Inside a support pole, a screw jack lifts the upper half against the ceiling. This part is its screw. It doesn't turn; the nut does.

Measure downwards from the underside of the adapter that carries the upper half. The adapter is 18 mm high, with a 30.2 mm bore for this part. Below it run an M30 × 2 nut, 12 mm high, and a loose washer, 4 mm thick with a 31 mm bore. With the nut hard up against the adapter, a guide sleeve must begin 170 mm below the washer. The sleeve has a 27 mm JS7 bore, 46 mm deep with a 1 mm countersink, and goes on after nut and washer.

The loads are 1.7 kN of thrust and 335 N m of bending, which must not loosen the sleeve. Water that gets into the pole above must be able to drain through. The rooms are damp. Quantity: 20,000 a year.

Bending governs here, not thrust. I use thick S355 tube, 30 mm outside with a 12 mm bore. The bore drains the pole and costs under 4% of the stiffness. The weakest section is the 27.05 mm seat at the lower end, where 335 N m gives about 180 MPa.

Length follows from the stack: 12 + 4 + 170 mm to the sleeve, 45 mm inside it and 18 mm in the adapter make 249 mm.

The lower end is turned to 27.05 mm js7, a press fit 0.03 to 0.07 mm tight in the sleeve. The chamfer where the 30 mm diameter begins is the shoulder that the sleeve seats on, and a 1 mm chamfer at the tip leads in.

The upper end is welded in the adapter, where a 4 mm bevel forms the groove. Thread runs only 4 mm into the adapter, so the weld meets plain steel. The part is zinc plated with its seat capped, and only after it is welded: zinc in the weld would make it porous and give off harmful fumes. Powder would clog the thread.

CAD program (CadQuery, mm):

```python
"""Stem, upright with its lower tip on z = 0; the adapter's underside is at z = 231."""

import cadquery as cq

THREAD_D = 30
STEM_BORE = 12  # drains the upper tube
STEM_BEVEL = 4  # the groove of the weld in the adapter
STROKE = 170  # from the washer down to the guide, with the nut against the adapter
SEAT_D, SEAT_L, SEAT_FIT = 27, 45, 0.05  # the guide is pressed on the stem's tip
NUT_H = 12
WASHER_T = 4
ADAPTER_L = 18
LEAD_IN = 1  # chamfer on the stem's tip, and depth of the guide's countersink
STEM_OUT = SEAT_L + STROKE + WASHER_T + NUT_H  # below the adapter
STEM_L = STEM_OUT + ADAPTER_L
THREAD_START = SEAT_L - LEAD_IN  # from the stem's tip; the guide seats on the thread's chamfer
THREAD_CHAMFER = (THREAD_D - SEAT_D) / 2

seat_r, thread_r = (SEAT_D + SEAT_FIT) / 2, THREAD_D / 2
stem = (
    cq.Workplane("XZ")
    .polyline([(0, 0), (seat_r, 0), (seat_r, THREAD_START + SEAT_FIT / 2), (thread_r, THREAD_START + THREAD_CHAMFER),
               (thread_r, STEM_L), (0, STEM_L)])
    .close()
    .revolve(360, (0, 0, 0), (0, 1, 0))
    .faces("<Z").edges().chamfer(LEAD_IN)
    .faces(">Z").edges().chamfer(STEM_BEVEL)
    .faces(">Z").workplane(origin=(0, 0, STEM_L)).hole(STEM_BORE)
)

result = stem
```
